Arms and legs of a display figure are bolted on late, when the body is already covered in foam. Design the body's half of that joint. It closes the end of a level steel tube, 40 mm square. Against it comes the limb's plate, 8 mm thick, with four 9 mm holes on a 48 mm square round the same centre.

Only the outside can be reached; behind the joint there is foam. The foam leaves a round pocket of 98 mm. Each limb carries 150 N, whose line runs up to 250 mm out from the joint's face and 370 mm ahead of its centre. The joint is opened only for repairs. There are four per figure, so 240 a year.

Nuts are ruled out, since nobody can get behind the joint. The flange therefore carries the threads: four M8 holes, tapped right through 8 mm of plate. An M8 x 16 screw passes the limb's 8 mm plate and fills the whole thread without standing out behind.

The load tips the joint with 150 N x 0.25 m = 38 N m. Two screws 48 mm from the other pair take that with about 400 N each. The 370 mm add 56 N m of twist, about 410 N across each screw. Both are little for M8.

The plate is 68 mm square with 10 mm corners. It measures 88 mm over the corners, so it fits the 98 mm pocket at any angle. Its rim outside the 40 mm tube gives room for the weld. There is a 20 mm hole in the middle. The blank is cut by laser, and the threads are cut after welding.

The part in CadQuery (millimetres):

```python
"""Body flange."""

import cadquery as cq

FOOT_DRAIN = 20
FLANGE = 68
FLANGE_T = 8
FLANGE_BOLTS = 48


def make_flange(hole):
    """On the body its holes are tapped M8, on a limb they are clear."""
    return (
        cq.Workplane("XY")
        .box(FLANGE, FLANGE, FLANGE_T, centered=(True, True, False))
        .edges("|Z")
        .fillet(10)
        .faces(">Z")
        .workplane(origin=(0, 0, FLANGE_T))
        .hole(FOOT_DRAIN)
        .rarray(FLANGE_BOLTS, FLANGE_BOLTS, 2, 2)
        .hole(hole)
    )


result = make_flange(8)
```
